A large hatch interrupts the top of a survey drone's rear fuselage. Along the left side of that opening the skin, 1.2 mm thick, needs an edge member, and the hatch needs something to sit on.

Datum: y aft, z up from the floor. The sill is straight from (850, 352) to (1,108, 326), 259 mm long. Cross ledges at both ends take over 14 mm and 244 mm along it. Half width, widest height and crown are 99, 273 and 381 at y 920; 77, 286 and 367 at y 1,070. The hatch is also 1.2 mm thick and must lie flush. It needs a sponge seal 5 mm wide and 2 mm thick, 2 to 7 mm above the sill.

In a 3 g gust the tail bends the fuselage here with 60 N m, which puts about 230 N along each sill. Keep the bay's middle free for electronics. Make 150 a year.

The 230 N is modest; the floppy edge of a thin skin is the real problem. I use a lip against the skin with one inward flange, sintered in nylon because the strip follows the fuselage's changing curve.

The lip is 2.4 mm thick and 31 mm high. It reaches 22 mm below the sill, to glue to the fuselage, and 9 mm above it, to carry the hatch. The fuselage skin is glued on this face, and the closed hatch stands a glue line, 0.15 mm, off it on the seal, so they finish flush. A groove 1.25 mm deep holds the seal, which the closed hatch squeezes from 2 to 1.4 mm.

The flange is 3 mm thick and reaches 13 mm inward, 8 mm below the sill. It keeps the edge from bowing in or out. As the skin leans inward here, the section averages about 115 mm², so 230 N makes only 2.0 MPa. The strip is 230 mm long and stops a glue line short of the cross ledges.

CAD program (CadQuery, mm):

```python
"""Left deck longeron, in the sill's own frame: the origin lies on the aircraft's middle plane at y 850, z 352;
X points left, Y aft along the sill, Z up and square to it."""

import math
import cadquery as cq

WALL = 1.2  # fuselage, hatches, tail cone and booms
BOND = 0.15  # glue line
FUSELAGE = ((6, 9, 223, 241, 232, 2, 2), (40, 34, 208, 279, 231, 2, 2.2), (100, 65, 190, 319, 229, 2.1, 2.3),
            (200, 100, 172, 358, 230, 2.2, 2.4), (320, 123, 166, 385, 235, 2.3, 2.5), (450, 130, 168, 398, 243, 2.3, 2.5),
            (600, 127, 176, 399, 251, 2.3, 2.5), (760, 117, 186, 392, 261, 2.3, 2.5), (920, 99, 199, 381, 273, 2.3, 2.5),
            (1070, 77, 216, 367, 286, 2.2, 2.3), (1220, 58, 236, 353, 295, 2.1, 2.1), (1400, 44, 254, 342, 298, 2, 2),
            (1600, 37, 264, 338, 301, 2, 2), (1765, 34, 268, 336, 302, 2, 2))
DECK_HATCH = ((842, 420), (850, 352), (1108, 326), (1134, 400))  # side view: front edge, sill, rear edge
HATCH_CORNER, LIP = 16, (-22, 9)  # a longeron lies so far under and over its sill
SEAL = (2, 7)
LEDGE_THICK = 2.4
GROOVE = 1.25
LONGERON = (14, 244)  # along the sill; arches carry the ledge on over the crown


def slab(x, y, z):
    """A box between limits."""
    return cq.Workplane("XY").box(x[1] - x[0], y[1] - y[0], z[1] - z[0], centered=False).translate((x[0], y[0], z[0]))


def lengths(points):
    """The distance run along a line of points, at each of them."""
    run = [0]
    for a, b in zip(points, points[1:]):
        run.append(run[-1] + math.dist(a, b))
    return run


def fair(rows):
    """Natural cubic splines through a table of lines: the knots, and the row at any place between them."""
    knots = lengths([r[:2] for r in rows])
    steps, count, bends = [b - a for a, b in zip(knots, knots[1:])], len(rows), []
    for column in zip(*rows):
        lead, rest, m = [0] * count, [0] * count, [0] * count
        for i in range(1, count - 1):
            pivot = 2 * (steps[i - 1] + steps[i]) - steps[i - 1] * lead[i - 1]
            kink = (column[i + 1] - column[i]) / steps[i] - (column[i] - column[i - 1]) / steps[i - 1]
            lead[i], rest[i] = steps[i] / pivot, (6 * kink - steps[i - 1] * rest[i - 1]) / pivot
        for i in range(count - 2, 0, -1):
            m[i] = rest[i] - lead[i] * m[i + 1]
        bends.append(m)

    def row(s):
        i = min(max(sum(k <= s for k in knots) - 1, 0), count - 2)
        b = (s - knots[i]) / steps[i]
        a = 1 - b
        return [a * p + b * q + ((a ** 3 - a) * m[i] + (b ** 3 - b) * m[i + 1]) * steps[i] ** 2 / 6
                for p, q, m in zip(rows[i], rows[i + 1], bends)]
    return knots, row


KNOTS, row = fair(FUSELAGE)


def station(y):
    low, high = -8, KNOTS[-1] + 8
    for _ in range(26):
        middle = (low + high) / 2
        low, high = (middle, high) if row(middle)[0] < y else (low, middle)
    return (low + high) / 2


def surface(s, t):
    y, half, belly, crown, widest, above, below = row(s)
    c, u = math.cos(t), math.sin(t)
    n, high = (above, crown - widest) if u > 0 else (below, widest - belly)
    r = (abs(c) ** n + abs(u) ** n) ** (-1 / n)
    return half * r * c, y, widest + high * r * u


def skin_point(y, t, inset):
    """The point at y that lies inset under the skin, at angle t above the widest line."""
    s = station(y)
    for _ in range(4):
        p = surface(s, t)
        a = [(q - o) / 0.01 for q, o in zip(surface(s + 0.01, t), p)]
        b = [q - o for q, o in zip(surface(s, t + 0.001), surface(s, t - 0.001))]
        n = (a[1] * b[2] - a[2] * b[1], a[2] * b[0] - a[0] * b[2], a[0] * b[1] - a[1] * b[0])
        n = [v / math.hypot(*n) for v in n]
        s += (y - p[1] + inset * n[1]) / a[1]
    return p[0] - inset * n[0], y, p[2] - inset * n[2]


def ring_points(y, inset):
    """Forty points at even steps round the section, from its right-hand side."""
    turns = [math.pi * (k / 120 - 0.5) for k in range(121)]
    place = station(y)
    run = lengths([surface(place, t) for t in turns])
    half = []
    for k in range(21):
        s = run[-1] * k / 20
        i = min(sum(r <= s for r in run), 120) - 1
        half.append(skin_point(y, turns[i] + math.pi / 120 * (s - run[i]) / (run[i + 1] - run[i]), inset))
    points = half + [(-x, y, z) for x, _, z in half[-2:0:-1]]
    return points[30:] + points[:30]


def ring(points):
    edge = cq.Edge.makeSpline([cq.Vector(*p) for p in points], periodic=True, parameters=list(range(len(points) + 1)))
    return cq.Wire.assembleEdges([edge])


def hull(y0, y1, inset):
    """The solid inside the skin, less inset, from y0 to y1."""
    first, last = station(y0), station(y1)
    marks = [first, *(k for k in KNOTS if first + 9 < k < last - 9), last]
    parts = [max(3, math.ceil((b - a) / 60)) for a, b in zip(marks, marks[1:])]
    places = [row(a + (b - a) * k / n)[0] for a, b, n in zip(marks, marks[1:], parts) for k in range(n)]
    return cq.Solid.makeLoft([ring(ring_points(y, inset)) for y in (y0, *places[1:], y1)])


LINING = WALL + BOND


def sill_at(outline):
    """Frame of a hatch's sill: Y along it, Z out of the cabin."""
    (y0, z0), (y1, z1) = outline[1:3]
    return cq.Location((0, y0, z0), (1, 0, 0), math.degrees(math.atan2(z1 - z0, y1 - y0)))


def hatch_view(outline, gap):
    """A hatch's side view, less gap all round, carried across the left half of the aircraft."""
    return (
        cq.Workplane("YZ")
        .polyline([*outline, (outline[0][0], 450)]).close()
        .offset2D(-gap, "intersection")
        .extrude(200)
        .edges("|X").filter(lambda e: e.Center().z < 380)  # the sill's two corners
        .fillet(HATCH_CORNER - gap)
    )


def seal_groove(outline, y0, y1):
    """What lies between two lines that run round a hatch's edge, outside the groove's floor."""
    band = hatch_view(outline, SEAL[0] - 0.2).cut(hatch_view(outline, SEAL[1] + 0.2))
    return band.cut(cq.Workplane(obj=hull(y0 - 3, y1 + 3, LINING + GROOVE)))


def longeron(outline):
    """On a hatch's sill: a lip that lies against shell and hatch, with a flange to stiffen the opening."""
    into, (y0, y1), (start, end) = sill_at(outline).inverse, (outline[1][0] - 10, outline[2][0] + 14), LONGERON

    def inside(k, depth):
        return cq.Workplane(obj=hull(y0 - k, y1 + k, LINING + depth).moved(into))

    strip = inside(0, 0).intersect(slab((10, 200), (start, end), LIP))
    ledge = inside(1, LEDGE_THICK)
    for z in ((-8, LIP[1] + 5), (-29, -11)):
        strip = strip.cut(ledge.intersect(slab((0, 200), (0, end + 1), z)))
    strip = strip.cut(inside(2, 13))
    return strip.cut(cq.Workplane(obj=seal_groove(outline, y0, y1).val().moved(into)))


result = longeron(DECK_HATCH)
```
